Posts carry a cast aluminium fairing above the steel side arm of a ship's tug. Design the tallest of them.

Take the arm's flat top, a 6.35 mm steel strip, as zero height.
- The fairing's underside is at 137 mm. A levelling shim, nominally 1.5 mm thick, 27 mm outside and 17.5 mm bore, goes under it.
- An M16 × 35 screw comes down through the fairing on the post's axis, with its head seated at 143 mm.
- The fairing's side wall stands 27 mm from the axis.
- Someone may step on the fairing: 1 kN down on one post, with 500 N sideways at the top.
- The fairing comes off for service, but the post stays on the arm. Salt spray.

Each tug has eight, so 96 a year.

The heights give the length: 137 less the 1.5 mm shim is 135.5 mm. The screw's tip reaches down to 108 mm, so it engages 27 mm of thread. I tap M16 for 32 mm, which leaves room below the tip if a thinner shim is chosen.

The post is 31.75 mm S355 bar, faced and tapped on the lathe. That leaves almost 8 mm of steel round the thread and 11 mm to the fairing's wall. The 500 N side push makes 69 N m at the foot, or 22 MPa, so strength doesn't ask for more.

The foot has a 1 mm chamfer and is welded to the arm. The top has a 2.5 mm chamfer, which leaves a flat about as wide as the shim.

The part in CadQuery (millimetres):

```python
"""Long post."""

from math import radians, tan
import cadquery as cq

PITCH = {4: 0.7, 5: 0.8, 6: 1, 8: 1.25, 10: 1.5, 12: 1.75, 16: 2, 18: 1, 20: 1.5, 22: 1.5, 30: 2, 52: 2, 60: 2}  # fine from M18 on
CORE = {4: 3.3, 5: 4.2, 6: 5, 8: 6.8, 10: 8.5, 12: 10.2, 16: 14, 18: 17, 20: 18.5, 22: 20.5}
POST_SHIM = 1.52
CASE_Z1 = 455
POD_Z1 = 600
POD_WALL = 8
POST_D = 31.75
POST_ROWS = {"long": ((435, 500), POD_Z1), "middle": ((-22,), 585), "short": ((-112,), 563)}  # places along y, height of the seat


def drill_depth(size, depth):
    return depth + 3 * PITCH[size]


def tapped(size, depth):
    """A blind tapped hole, down from z = 0."""
    core, floor = CORE[size] / 2, -drill_depth(size, depth)
    return (
        cq.Workplane("XZ")
        .polyline([(0, 0), (size / 2, 0), (size / 2, -depth), (core, -depth), (core, floor), (0, floor - core * tan(radians(31)))])
        .close()
        .revolve(360, (0, 0), (0, 1))
    )


def post(diameter, length, size, depth):
    return (
        cq.Workplane("XY")
        .circle(diameter / 2)
        .extrude(length)
        .faces("<Z").edges().chamfer(1)
        .faces(">Z").edges().chamfer(2.5)
        .cut(tapped(size, depth).translate((0, 0, length)))
    )


POST_TAP = (16, 32)
row = "long"

result = post(POST_D, POST_ROWS[row][1] - POD_WALL - POST_SHIM - CASE_Z1, *POST_TAP)
```
